Four rider's controls sit in a row on the sloping face of a lift's plastic head cover: a key switch, an emergency stop, a lamp and a selector. The cover is 2.5 mm ABS with plain round holes, so something must keep the controls from turning and spread their load.

Sizes on the face are taken from a point on its centre line, 35 mm below the top of its flat. The hole centres are at 47 and 141 mm to each side, 5 mm up. The controls have 22 mm barrels. All but the lamp have a key at the top, 3 mm wide, that reaches 12.7 mm from the centre and 0.9 mm back from the head's seat. A fixing ring behind the cover clamps each control. The flat of the face ends 35 mm up and 67 mm down. Its side walls lean outward: they are 167 mm from the middle at 33 mm down, and 175 mm at 32 mm up.

Users twist, press and slap the controls daily, indoors. 300 a year.

The key notches are the point of this part. Each 22.3 mm hole has a slot 3.2 mm wide, reaching 13 mm from its centre, so a twisted key or selector pushes on metal instead of soft ABS.

One plate behind all four heads also spreads a slap on the stop button over the cover. Clamped to the ABS at four places it needs little stiffness of its own, so 1 mm aluminium 5052-H32 is enough.

The outline follows the face: 320 mm wide at the bottom, 336 at the top and 65 high, with an even gap of about 7 mm to the leaning side walls. The top edge stays 3 mm inside the flat. The corners have a 4 mm radius.

It is laser-cut flat, and its edges are broken before painting because fingers run along them.

The model, in build123d:

```python
"""Control panel."""

from build123d import *

RECESS_HALF = 166
PANEL_T = 1
CONTROLS = [(x, 5) for x in (-141, -47, 47, 141)]  # key, stop button, lamp, selector


def outline(*corners):
    """A polygon; a third number rounds that corner, or chamfers it if it is negative."""
    with BuildSketch() as sketch:
        Polygon(*[c[:2] for c in corners], align=None)
        for x, y, size in (c for c in corners if len(c) > 2):
            corner = sketch.vertices().sort_by_distance((x, y, 0))[0]
            fillet(corner, size) if size > 0 else chamfer(corner, -size)
    return sketch.sketch


def holes(points, d):
    """Round holes in the sketch at hand."""
    with Locations(*points):
        Circle(d / 2, mode=Mode.SUBTRACT)


with BuildPart() as panel:
    with BuildSketch():
        add(outline((-RECESS_HALF + 6, -33, 4), (RECESS_HALF - 6, -33, 4), (RECESS_HALF + 2, 32, 4), (-RECESS_HALF - 2, 32, 4)))
        holes(CONTROLS, 22.3)
        with Locations(*CONTROLS):
            Rectangle(3.2, 13, align=(Align.CENTER, Align.MIN), mode=Mode.SUBTRACT)
    extrude(amount=PANEL_T)

result = panel.part
```
